- Job: close the rear of a robot base's roof and carry the conduit that brings cables to the arm.
- Datum: the shoulder axis, on the roof's face; distances run rearward.
- The opening is up to 88 mm wide and ends at the base's back, 135 mm from the axis.
- Threads in the roof: M5 at 68 mm and M3 at 95 and 115 mm, each 50 mm either side of the centreline.
- A round flange of 137 mm diameter stands on the axis. A stop block, 32 mm wide and 25 mm long, stands centred at 69 mm.
- The conduit's gland has an M40 thread and sits at 110 mm.
- A lug on the arm sweeps 14 mm above the roof, over the M5 screws.
- The plate must be earthed to the base and come off for service.

Sheet and screws must stay under a lug that passes 14 mm over the roof. A flat 3 mm sheet with an M5 cap head and its toothed washer reaches 3 + 0.6 + 5 = 8.6 mm, so nothing needs sinking. DC01 sheet, cut by laser, needs no tooling and gives the gland's nut a firm seat.

The plate is 120 mm wide and runs from 45 to 135 mm behind the axis. Its front is cut to a radius of 69.5 mm round the flange and notched 34 mm wide for the stop block, which leaves 1 mm of gap at both. Between the notch and the gland's 40.3 mm hole remains a web of 7.35 mm.

The powder coat is masked under the two M5 washers, whose teeth then bite bare steel and earth the plate. The four M3 screws only hold it down.

The model, in OpenSCAD:

```openscad
// Top plate.

$fn = 96;

// ISO 273
CLEAR_3 = 3.4;
CLEAR_5 = 5.5;
PANEL_T = 3;
FOOT_BACK = -135;
COVER_PLATE_W = 120;
TOP_PLATE_FRONT = -45;
TOP_SMALL_SCREWS = [for (x = [-115, -95], y = [-50, 50]) [x, y]];
TOP_LARGE_SCREWS = [for (y = [-50, 50]) [-68, y]];
BASE_GLAND_X = -110;
GLAND_THREAD = 40;
PANEL_PLAY = 0.3;
J1_FLANGE_D = 137;
SHOULDER_STOP_RADIUS = 69;
SHOULDER_STOP_BLOCK_W = 32;
BLOCK_L = 25;

module rounded_rectangle(size, r) {
    offset(r = r) offset(delta = -r) square(size, center = true);
}

module holes(points, d) {
    for (p = points) translate(p) circle(d = d);
}

linear_extrude(PANEL_T)
difference() {
    translate([FOOT_BACK, -COVER_PLATE_W / 2])
        square([TOP_PLATE_FRONT - FOOT_BACK, COVER_PLATE_W]);
    circle(r = J1_FLANGE_D / 2 + 1, $fn = 360);
    translate([-SHOULDER_STOP_RADIUS, 0])  // round the shoulder's stop block
        rounded_rectangle([BLOCK_L + 2, SHOULDER_STOP_BLOCK_W + 2], 1);
    translate([BASE_GLAND_X, 0])
        circle(d = GLAND_THREAD + PANEL_PLAY, $fn = 192);
    holes(TOP_SMALL_SCREWS, CLEAR_3);
    holes(TOP_LARGE_SCREWS, CLEAR_5);
}
```
